Fitters need to read a fuse's voltage, current and type before they clip it in, so its data goes on the outside of its tube. The tube is glazed porcelain, dark brown, 50 mm across. Measured from the seal at one end, 405 mm of its length is free, between metal collars 52 mm across. The data should be next to that seal, readable from one side without turning the fuse, and should not stand out beyond the collars, where it would get scuffed.

The fuse may hang outdoors for years. Its surface can reach about 140 °C at full load. Volume is 30,000 a year.

Polyester film with adhesive on its back stands rain and bends easily round the tube. It is die-cut flat and rolled on. Yellow shows up against the brown glaze.

The label is 112 mm long and 60 mm wide. Round the 50 mm tube, 60 mm covers about 137°, so the print can be read from one side. It starts at the seal and takes up little more than a quarter of the free length. The corners have 4 mm radii, since square ones lift first. At 0.15 mm thick the film makes the tube 50.3 mm across, well inside the 52 mm collars.

Heat is the weak point. Polyester melts only near 250 °C, but 140 °C is above the 130 °C usually allowed for long service, so ageing of film and adhesive has to be tested.

The part in build123d (millimetres):

```python
"""Rating label. Film wrapped on the tube, from +x onward.

The tube's axis is z; z = 0 is the middle of the label, 56 mm from the seal.
"""

from math import degrees
from build123d import *

TUBE_D = 50
LABEL_L = 112
LABEL_R = 4
LABEL_W, FILM_T = 60, 0.15

r = (TUBE_D + FILM_T) / 2
with BuildPart() as label:
    with BuildSketch(Plane.XZ):
        with Locations((r, 0)):
            Rectangle(FILM_T, LABEL_L)
    revolve(axis=Axis.Z, revolution_arc=degrees(LABEL_W / r))
    for along, side in ((LABEL_R, -1), (LABEL_W - LABEL_R, 1)):
        with BuildSketch(Plane.YZ.rotated((0, 0, degrees(along / r))).offset(r)):
            with Locations((side * LABEL_R, 0)):
                Rectangle(2 * LABEL_R, LABEL_L)
            SlotOverall(LABEL_L, 2 * LABEL_R, rotation=90, mode=Mode.SUBTRACT)
        extrude(amount=LABEL_R, both=True, mode=Mode.SUBTRACT)

result = label.part
```
